- Valve seat for a ball that lets oil into a damper chamber and shuts when the chamber is under pressure.
- The ball is stainless, 7 mm across, and is pushed down onto the seat by a light spring.
- The housing is an aluminium block with a flat-bottomed, reamed hole of 8.97 mm. Datum: the hole's floor, into which the supply gallery opens.
- The chamber's gallery enters the hole's side from 7.7 mm above the datum and must stay open.
- Pressure: up to 200 bar from above when shut.
- Flow: up to 96 ml/s from below when open.
- The seat stays in for the life of the damper.
- Quantity: 4,000 a year, two to each damper.

Aluminium would be dented by the ball, so the seat is a separate steel ring pressed into the block. At 9 mm outside it has about 0.03 mm of interference, and a small chamfer leads it in. Chamber pressure pushes it onto the hole's floor, so it cannot work out.

The bore is 4.5 mm. At 96 ml/s the oil runs through its 15.9 mm² at 6 m/s. The 7 mm ball touches the bore's edge about 40 degrees off the axis, steep enough to centre and too blunt to wedge. Shut at 200 bar, it presses with 20 × 15.9 = 320 N.

A length of 5 mm gives the press fit its grip and ends 2.7 mm below the chamber's gallery. The part is turned and drilled from 303 bar. The sealing edge is simply where the faced end meets the bore, with no cone to grind.

The model, in FreeCAD:

```python
"""Check seat."""

import FreeCAD as App
import Part
from FreeCAD import Vector

SEAT_D = 9
SEAT_L = 5
SEAT_BORE = 4.5
CHECK_SEAT = [(SEAT_D - 0.6, 0), (SEAT_D, 0.5), (SEAT_D, SEAT_L)]


def half_section(profile):
    """What lies between a turned profile and its axis."""
    points = [(0, profile[0][1]), *((d / 2, z) for d, z in profile), (0, profile[-1][1]), (0, profile[0][1])]
    return Part.Face(Part.makePolygon([Vector(x, 0, z) for x, z in points]))


def turn(profile):
    return half_section(profile).revolve(Vector(0, 0, 0), Vector(0, 0, 1), 360)


check_seat = turn(CHECK_SEAT)
check_seat = check_seat.cut(Part.makeCylinder(SEAT_BORE / 2, SEAT_L + 2, Vector(0, 0, -1)))

result = check_seat
Part.show(result)
```
